- Purpose: one of four posts that hold two round chassis plates of a mobile robot apart and parallel.
- Datum: the robot's vertical axis on the lower plate's top. The posts stand at x = ±109, y = ±109 mm.
- The upper plate's underside lies 75.5 mm above the lower plate.
- Both plates have a 6.6 mm hole at each post. The lower hole is shared with a caster's mounting plate, so its screw also holds the caster.
- Screws reach up to 12 mm into the post's space from either end.
- Load: up to 260 N of compression, when someone pushes the robot to the point of tipping, and about 20 N sideways.
- Technicians undo the lower screw when they change a caster, with the chassis closed.
- Indoors, with settling mist. 2,000 a year.

Strength hardly matters here: 260 N on some 236 mm² of metal is 1.1 MPa. What matters is equal length, square ends, and a post that does not spin when its caster screw is undone inside a closed chassis.

Hexagon bar answers the last point, since a spanner holds it anywhere along its length once the robot's skirt is lifted. I take 11/16 inch (17.46 mm) bar in 6061-T6, which needs no coating indoors. It is sawn, then faced to 75.5 mm and tapped M6 at both ends.

The threads run 17 mm deep in 21 mm pilot holes. Screws that reach 12 mm in never bottom, and more than 31 mm of solid bar stays between the holes.

The corners are chamfered at both ends, which leaves a round bearing face 16.6 mm across and no sharp points to cut the plates' coating.

CAD program (CadQuery, mm):

```python
"""Base post. The origin is the middle of its foot, on the lower plate's top and 109 mm from the robot's axis in x and in y; z runs up."""

from math import cos, radians, tan
import cadquery as cq

PITCH = {3: 0.5, 4: 0.7, 5: 0.8, 6: 1}
POST_FLATS, POST_TAP, POST_PILOT = 17.462, 17, 21  # 11/16 inch hexagon bar: a spanner holds it while its screws go in
POST_D, POST_EDGE = POST_FLATS / cos(radians(30)), 1.8
BASE_POST_L = 75.5


def turned(*outline):
    """A solid of revolution about z, from the corners of its half section."""
    return cq.Workplane("XZ").polyline(outline).close().revolve(360, (0, 0, 0), (0, 1, 0))


def tapped_hole(size, depth, pilot):
    """The room of a blind tapped hole that runs down from z = 0."""
    core = (size - PITCH[size]) / 2
    return turned((0, 0), (size / 2, 0), (size / 2, -depth), (core, -depth), (core, -pilot), (0, -pilot - core * tan(radians(20))))


length = BASE_POST_L

r, reach = POST_D / 2 - POST_EDGE, 2 * POST_EDGE
hole = tapped_hole(6, POST_TAP, POST_PILOT)

result = (
    cq.Workplane("XY")
    .polygon(6, POST_D)
    .extrude(length)
    .intersect(turned((0, 0), (r, 0), (r + reach, reach), (r + reach, length - reach), (r, length), (0, length)))
    .cut(hole.translate((0, 0, length)))
    .cut(hole.rotate((0, 0, 0), (1, 0, 0), 180))
)
```
